A round reducer bends a robot's wrist, and its back needs a lid that keeps grease in and spray dust out. The same screws hold lid and reducer to the wrist body. Heights are from the outer face of the reducer's flange.

- Reducer flange: 175 mm diameter, 14 mm thick, twelve M6 holes on a 158 mm circle. The body's threads lie behind it.
- Reducer housing: 140 mm diameter, stands 40 mm high.
- Turning hub in the middle: 64 mm diameter up to 53 mm, with screw heads up to 57 mm within a 62 mm circle.
- Grease is filled in on the axis, through an opening closed by an M6 plug.
- The machined faces round the grease are put together with liquid gasket.
- The reducer's 568 N m peak is held by friction under these screws.
- Weight counts here, at the end of the arm. Yearly need: 600.

Everything it meets is round, so the lid is turned, from 6061-T6 for its weight. The holes are added on the mill.

A flange of 184 mm covers the reducer's 175 mm and is 8 mm thick, as it passes on the clamping force. The peak torque asks 568 / 0.079 / 12 = 600 N of friction at each M6 screw, which is little. The bore of 140.1 mm centres the lid on the housing, and the wall outside it is 3.5 mm.

The lid is 64 mm high. Its ceiling is 10 mm thick, except for a 72 mm recess over the hub, where 6 mm remains. There the turning screw heads pass with 1 mm to spare. Those 6 mm still give the grease plug six threads. Four shallow round pockets are milled in the top.

CAD program (build123d, mm):

```python
"""Wrist cap."""

import math
from collections import namedtuple
from build123d import *

LEAD = 0.5
PITCH = {3: 0.5, 4: 0.7, 5: 0.8, 6: 1, 8: 1.25, 10: 1.5, 12: 1.75, 16: 2, 20: 2.5}
FINE = {10: 1, 16: 1.5, 20: 1.5}  # fine pitches, not used on this lid
CLEARANCE = {3: 3.4, 4: 4.5, 5: 5.5, 6: 6.6, 8: 9, 10: 11, 12: 13.5, 16: 18, 20: 22}
Bolts = namedtuple("Bolts", "way at points m length grip")


def polar(r, angle, centre=(0, 0)):
    return centre[0] + r * math.cos(math.radians(angle)), centre[1] + r * math.sin(math.radians(angle))


def circle_of(d, count, start=0, centre=(0, 0)):
    return [polar(d / 2, start + 360 * k / count, centre) for k in range(count)]


Wave = namedtuple("Wave", "kind ratio od flange pcd count m body depth out face out_pcd out_m bore shaft hub hub_pcd hub_m tail torque peak grams")  # grams: housing, output, input
BEND_GEAR = Wave("strain wave reducer, frame 40, high-torque hollow unit with crossed roller bearing, 4000 rpm at most", 80, 175, 14, 158, 12, 6, 140, 40, 30, 118, 88, 8, 46, 55, 64, 55, 4, 48, 265, 568, (5300, 1620, 480))
HEAD_LEFT = 52
BEND_SEAT = HEAD_LEFT + BEND_GEAR.out
CAP_BOLTS = Bolts("+Y", BEND_SEAT + 8, circle_of(BEND_GEAR.pcd, BEND_GEAR.count), 6, 35, 8 + BEND_GEAR.flange)
CAP_TOP = 146
AXES = {"X": (Vector(1, 0, 0), Plane.YZ), "Y": (Vector(0, 1, 0), Plane.XZ), "Z": (Vector(0, 0, 1), Plane.XY)}
CUT = Mode.SUBTRACT
Feature = namedtuple("Feature", "kind way at depth size points more")
FEATURES = []  # the machined features of the pieces built so far, in their order


def sense(way):
    return -1 if way[0] == "-" else 1


def point(way, at, u=0, v=0):
    """The point at a height along an axis; u and v lie on the two other axes, in the order x, y, z."""
    along, plane = AXES[way[-1]]
    return along * at + plane.x_dir * u + plane.y_dir * v


def spot(way, at, u=0, v=0):
    """The place there whose z looks that way."""
    along, plane = AXES[way[-1]]
    return Plane(point(way, at, u, v), plane.x_dir, along * sense(way)).location


def outline(corners, r=0):
    """A polygon with rounded corners; a third number is that corner's own radius."""
    if sum(a[0] * b[1] - a[1] * b[0] for a, b in zip(corners, [*corners[1:], corners[0]])) < 0:
        corners = corners[::-1]
    with BuildSketch() as sketch:
        Polygon(*[c[:2] for c in corners], align=None)
        for c in corners:
            if radius := c[2] if len(c) > 2 else r:
                fillet(sketch.vertices().sort_by_distance((*c[:2], 0))[0], radius)
    return sketch.sketch


def discs(d, points=((0, 0),)):
    with BuildSketch() as sketch:
        with Locations(*points):
            Circle(d / 2)
    return sketch.sketch


def prism(axis, sketch, start, end, mode=Mode.ADD, draft=0, edge=0):
    """Extrudes a sketch along an axis; edge rounds the far end."""
    along, plane = AXES[axis[-1]]
    way = along * math.copysign(1, end - start)
    with BuildPart() as block:
        extrude(Pos(along * start) * (plane * sketch), abs(end - start), dir=way, taper=draft)
        if edge:
            fillet(block.faces().sort_by(Axis((0, 0, 0), way))[-1].edges(), edge)
    add(block.part, mode=mode)


def spun(axis, profile, centre=(0, 0), mode=Mode.ADD, lead=0):
    """Revolves a profile of (diameter, height) or (diameter, height, radius); lead chamfers its square outer corners."""
    corners = [(c[0] / 2, *c[1:]) for c in profile]
    flat = [Vector(*c[:2]) for c in corners]
    winding = sum(a.cross(b).Z for a, b in zip(flat, flat[1:] + flat[:1]))
    broken = []
    for k, c in enumerate(corners):
        back, on = flat[k - 1] - flat[k], flat[(k + 1) % len(flat)] - flat[k]
        if lead and len(c) == 2 and c[0] and abs(back.dot(on)) < 1e-6 and on.cross(back).Z * winding > 0 and min(back.length, on.length) > 2.5 * lead:
            broken += [tuple(flat[k] + way.normalized() * lead)[:2] for way in (back, on)]
        else:
            broken.append(c)
    place = spot(axis, 0, *centre)
    revolve(place * (Plane.XZ * outline(broken)), Axis(place.position, AXES[axis][0]), mode=mode)


def bored(way, d, mouth, floor, centre=(0, 0), cored=0, fit=False):
    """A bore or a round face, from the hole that is there already. A fit is finished to size and has a lead-in."""
    FEATURES.append(Feature("bore", way, mouth, abs(mouth - floor), d, [centre], {"cored": cored, "fit": fit}))
    lead = LEAD * fit
    spun(way[-1], [(0, floor), (d, floor), *([(d, mouth - sense(way) * lead)] if fit else []), (d + 2 * lead, mouth), (0, mouth)], centre, CUT)


def drilled(way, at, points, d, depth, kind="drill", **more):
    """Holes: "drill" through unless blind, "flat" with a flat floor, "ream" to H7."""
    FEATURES.append(Feature(kind, way, at, depth, d, points, more))
    prism(way, discs(d, points), at, at - sense(way) * depth, CUT)


def core_drill(m, pitch):
    return round(m - pitch + 0.01, 1)


def threaded(way, at, points, m, depth, through=False, fine=False):
    """Tapped holes; a blind one is drilled two pitches deeper."""
    pitch = (FINE if fine else PITCH)[m]
    FEATURES.append(Feature("tap", way, at, depth, m, points, {"through": through, "pitch": pitch}))
    prism(way, discs(m, points), at, at - sense(way) * depth, CUT)
    if not through:
        prism(way, discs(core_drill(m, pitch), points), at, at - sense(way) * (depth + 2 * pitch), CUT)


def wrist_cap_blank():
    top, body = CAP_TOP - BEND_SEAT, BEND_GEAR.body
    with BuildPart() as cap:
        spun("Z", [(body + 0.1, 0), (184, 0), (184, 8), (body + 7, 8), (body + 7, top, 7), (0, top), (0, top - 6), (72, top - 6), (72, top - 10), (body + 0.1, top - 10)], lead=LEAD)
    return cap.part


top = CAP_TOP - BEND_SEAT
with BuildPart() as cap:
    add(wrist_cap_blank())
    threaded("+Z", top, [(0, 0)], 6, 6, True)
    for centre in circle_of(100, 4, 30):
        bored("+Z", 26, top, top - 3, centre)
    drilled("-Z", 0, CAP_BOLTS.points, CLEARANCE[6], 8)

result = cap.part
```
